Inside a robot's wrist, a small toothed belt is tensioned by a ball bearing that presses on its back. The bearing needs a mounting that can be adjusted and then locked. Datum: the housing's flat face, with one M5 thread, 14 mm deep. The belt runs from 3.5 to 12.5 mm above that face. The bearing is 15 mm bore, 32 mm outside and 9 mm wide, and only its inner ring may be touched. Its centre has to move through 6 mm across the belt, while the thread stays where it is. A cover's inside is 20 mm above the face. The belt pushes with 200 N at most. Fitters have a hex key and a thin bar, and reach in from above. There are two such belts in each robot: 600 a year.

One fixed thread and a centre that moves call for an eccentric. I set the screw hole 3 mm off the hub's axis, so half a turn shifts the bearing by 6 mm.

The hub is turned from C45 steel, because the screw hole comes close to the journal: 5.3 mm wide and 3 mm off centre in a 15 mm journal, it leaves 1.85 mm of wall. A foot 3.5 mm high lifts the bearing level with the belt. It is 19 mm across, so it touches the inner ring only.

The journal is as long as the bearing is wide. Total height is 12.5 mm, and with a 5 mm screw head that stays under the cover. A 3 mm hole on the other side of the axis takes the bar that turns the hub. The screw's head leaves it uncovered, so the fitter can hold the setting while tightening.

CAD program (CadQuery, mm):

```python
"""Idler hub. A tommy bar in the small hole turns it about its screw."""

import cadquery as cq

FIT = 0.04
GRIP = 0.01
IDLER_BEARING = (15, 32, 9)
IDLER_THROW = 3
IDLER_FOOT = 3.5


def off(d, play=FIT):
    """Radius of a spigot for a bore d. With play it slides in; with negative play, as here, it is a press fit."""
    return (d - play) / 2


IDLER_H = IDLER_FOOT + IDLER_BEARING[2]

hub = (
    cq.Workplane("XY")
    .circle(9.5)
    .extrude(IDLER_FOOT)
    .union(cq.Workplane("XY").circle(off(IDLER_BEARING[0], -GRIP)).extrude(IDLER_H))
    .faces("<Z or >Z")
    .edges()
    .chamfer(0.3)
)
hub = (
    hub.faces(">Z")
    .workplane(origin=(0, 0, IDLER_H))
    .pushPoints([(-IDLER_THROW, 0)])
    .hole(5.3)
    .pushPoints([(4, 0)])
    .hole(3)
)

result = hub
```
